The shin and knee of an above-knee prosthesis hang on a metal anchor that passes up through the thick nylon floor of the thigh socket. This part holds the anchor from inside the socket.

Datum: the socket's inner floor, on the anchor's axis.
- A round recess in the floor, 46.6 mm across and 5 mm deep.
- The anchor's end lies at the bottom of the recess. It is 34 mm across, with an M10 × 1 thread 11 mm deep in its middle. The anchor is bonded into the nylon.
- A soft inner socket rests on top, so the floor must end up smooth and level.
- Bending of 150 N m tries to lever the anchor out over its lower flange, whose edge is 23 mm from the axis.
- It is tightened from above, deep in the socket.

Yearly need: 200.

A disc with its own stud does the job in one piece, and leaves no screw head under the inner socket. Both are turned from 7075 bar.

The disc is 46 mm across and 5 mm thick, so it fills the recess and lies level with the floor. Its outer 6 mm overlap the nylon beyond the 34 mm anchor, and keep the anchor from being drawn out. They don't clamp the nylon: the disc seats on the anchor's end, which is level with the recess's bottom, so the anchor's bond must take up any play.

The stud is M10 × 1 and 10 mm long, 1 mm short of the thread's bottom, so the disc seats first. If the stud alone resisted the levering, it would carry 150 / 0.023 = 6.5 kN. On the 8.6 mm core that is 112 MPa, which 7075 bears well.

A relief under the disc lets the thread run out. Two blind holes, 4 mm wide and 30 mm apart, take a long pin spanner from above. Clear anodising protects it from sweat.

The part in CadQuery (millimetres):

```python
"""Anchor cap. z = 0 is the disc's underside, 5 mm below the socket's inner floor; the stud points down."""

import cadquery as cq

RELIEF = 1.5
SPANNER_DEPTH = 2
ANCHOR_RIM = 23
CAP_THICK = 5
STUD_D = 10
STUD_ROOT = 8.6
STUD_LENGTH = 10
ANCHOR_CAP = [(0, -STUD_LENGTH), (STUD_ROOT / 2, -STUD_LENGTH), (STUD_D / 2, 0.7 - STUD_LENGTH), (STUD_D / 2, -RELIEF), (STUD_ROOT / 2, -RELIEF), (STUD_ROOT / 2, 0),
              (ANCHOR_RIM, 0), (ANCHOR_RIM, CAP_THICK), (0, CAP_THICK)]
CAP_SPANNER = (15, 4)


def spanner_holes(body, radius, z, d):
    holes = (
        cq.Workplane("XY", origin=(0, 0, z))
        .pushPoints([(0, radius), (0, -radius)])
        .circle(d / 2)
        .extrude(-SPANNER_DEPTH)
    )
    return body.cut(holes)


piece = cq.Workplane("XZ").polyline(ANCHOR_CAP).close().revolve(360, (0, 0, 0), (0, 1, 0))
piece = spanner_holes(piece, CAP_SPANNER[0], CAP_THICK, CAP_SPANNER[1])

result = piece
```
